Three upright posts hang from the lift table of a warehouse robot and slide in fixed bushes. They keep the table from turning and from tilting under an off-centre load.

Heights are from the table's underside:
- Table: aluminium plate, 15 mm thick. Its underside has a round recess for each post's flange, 55 mm across and 6 mm deep.
- Bush: 28 mm bore, 91 mm long. Its top is 4 mm below the table when lowered and 64 mm when raised.
- Travel is 60 mm, plus 1 mm of free overrun at each end. A rubber ring 2 mm thick then takes up the stop, above the bush and below it.
- The lower ring rests on a steel collar, 36 mm across and 6 mm thick, at the post's foot. The collar is fitted from below after the post is in its bush.

Each post takes up to 460 N m of bending and 470 N sideways in an emergency stop, and 165 N m and 760 N when the load is turned. The bushes may lie 0.2 mm off their true places. 900 posts a year.

The post slides, so it needs a smooth, round surface: C45, turned and ground to 27.95 mm, which leaves 0.05 mm of play.

Raised, the table stands 63 mm above the bush, counted from the post's flange. In an emergency stop the side force adds 30 N m there, so the shank sees about 490 N m, or 229 MPa, against a yield of about 305.

The shank's length is a sum: 91 of bush, 60 of travel, two overruns of 1 and two rings of 2 make 157 mm. The bush is therefore filled at both ends of travel.

A 54 mm flange, 7 mm thick, spreads the bending into the softer aluminium. Four M6 threads on a 42 mm circle take screws from above. A post pressed into the plate would bind if its bush were 0.2 mm out; with clearance holes in the plate, the flange can settle before it is tightened. The foot has an M6 thread 18 mm deep for the collar.

The part in CadQuery (millimetres):

```python
"""Guide post, with the table lowered. Here z counts from the floor; the table's underside is at z = 197."""

import cadquery as cq

STROKE = 60
OVERRUN = 1
WASHER_T = 2
PLATE_Z = 197
POST_D = 28
POST_PLAY = 0.05
POST_FLANGE_D = 54
POST_FLANGE_T = 7
POST_SEAT = 6
POST_SCREW_R = 21
GUIDE_Z = 102
POST_Z = GUIDE_Z - STROKE - OVERRUN - WASHER_T

POST_TOP, POST_NECK_Z, POST_SHANK_R = PLATE_Z + POST_SEAT, PLATE_Z + POST_SEAT - POST_FLANGE_T, (POST_D - POST_PLAY) / 2
POST_SECTION = [
    (0, POST_Z),
    (POST_SHANK_R - 1, POST_Z),
    (POST_SHANK_R, POST_Z + 1),
    (POST_SHANK_R, POST_NECK_Z - 1),
    (POST_SHANK_R + 1, POST_NECK_Z),
    (POST_FLANGE_D / 2, POST_NECK_Z),
    (POST_FLANGE_D / 2, POST_TOP - 0.5),
    (POST_FLANGE_D / 2 - 0.5, POST_TOP),
    (0, POST_TOP),
]
POST_THREAD = 18

post = (
    cq.Workplane("XZ")
    .polyline(POST_SECTION)
    .close()
    .revolve(360, (0, 0, 0), (0, 1, 0))
    .faces("<Z")
    .workplane(origin=(0, 0, 0))
    .hole(6, POST_THREAD)
    .faces(">Z")
    .workplane(origin=(0, 0, 0))
    .polarArray(POST_SCREW_R, 45, 360, 4)
    .hole(6, POST_FLANGE_T)
)

result = post
```
